Along a welding robot's arm, a 15 mm cable harness and an 18.5 mm welding lead run side by side and are held at three places; this part is one half of the clamp used there. Each place is a flat pad, at least 62 × 32 mm, with two M6 threads 48 mm apart on its long centre line. The bundles cross the pad's short way, between the screws. They flex in a loop on one side of each clamp as the arm moves, must not creep, and are laid in only after the arm is assembled. Up to 2 kg of cable hangs on a clamp, in the open among spatter. At three clamps a robot, 9,000 halves are needed a year.

Nine thousand halves a year make one shared shape worthwhile. The split runs through the centres of both bundles, so turning a half over about its long axis brings its seats onto those of its partner. Bottom and top are therefore the same piece.

The section never changes along the cables, which suits an extruded 6061 profile sawn into 30 mm lengths; only the two 6.6 mm screw holes are drilled. It is 60 × 12.5 mm and stays inside the pad. The half-round seats lie 11 mm to one side of the middle and 9.5 mm to the other. That leaves 3.8 mm of metal between them, 3.75 mm under the larger, and about 2 mm to the screw holes. The 30 mm length spreads the grip so that flexing cables are not pinched at one line. The grip itself comes from the split face, which lies 0.5 mm below the seats' centres. Were it level with them, the halves would meet face to face round holes of 15 and 18.5 mm, the bundles' own size; the screws would press metal on metal, and the cables could creep. With the face at 12.5 mm and the centres 13 mm above the foot, two closed halves leave heights of 14 and 17.5 mm, and so squeeze each bundle by 1 mm. Tumbling rounds the sawn edges, and the aluminium is left bare.

The model, in OpenSCAD:

```openscad
// Harness clamp.

$fn = 96;
eps = 0.5;

M6_CLEARANCE = 6.6;

CLAMP_SCREWS = [[-24, 0], [24, 0]];
CLAMP_RISE = 12.5;
CLAMP_NIP = 0.5;  // the seats' centres lie this far above the split face, so that two closed halves squeeze each bundle by twice as much
CLAMP_BORES_AT = [-11, 9.5];
CLAMP_HALF = 30;
CLAMP_LENGTH = 30;
BUNDLE = 15;
WELDING_LEAD = 18.5;

module oblong(x0, y0, x1, y1, radius) {
    offset(r = radius)
        offset(delta = -radius)
            translate([x0, y0])
                square([x1 - x0, y1 - y0]);
}

module clamp_section() {
    bores = [BUNDLE, WELDING_LEAD];
    difference() {
        oblong(-CLAMP_HALF, 0, CLAMP_HALF, CLAMP_RISE, 1);
        for (i = [0 : 1])
            translate([CLAMP_BORES_AT[i], CLAMP_RISE + CLAMP_NIP])
                circle(d = bores[i]);
    }
}

module clamp_holes() {
    for (spot = CLAMP_SCREWS)
        translate([spot[0], spot[1], -eps])
            cylinder(d = M6_CLEARANCE, h = CLAMP_RISE + 2 * eps);
}

difference() {
    rotate([90, 0, 0])
        linear_extrude(height = CLAMP_LENGTH, center = true)
            clamp_section();
    clamp_holes();
}
```
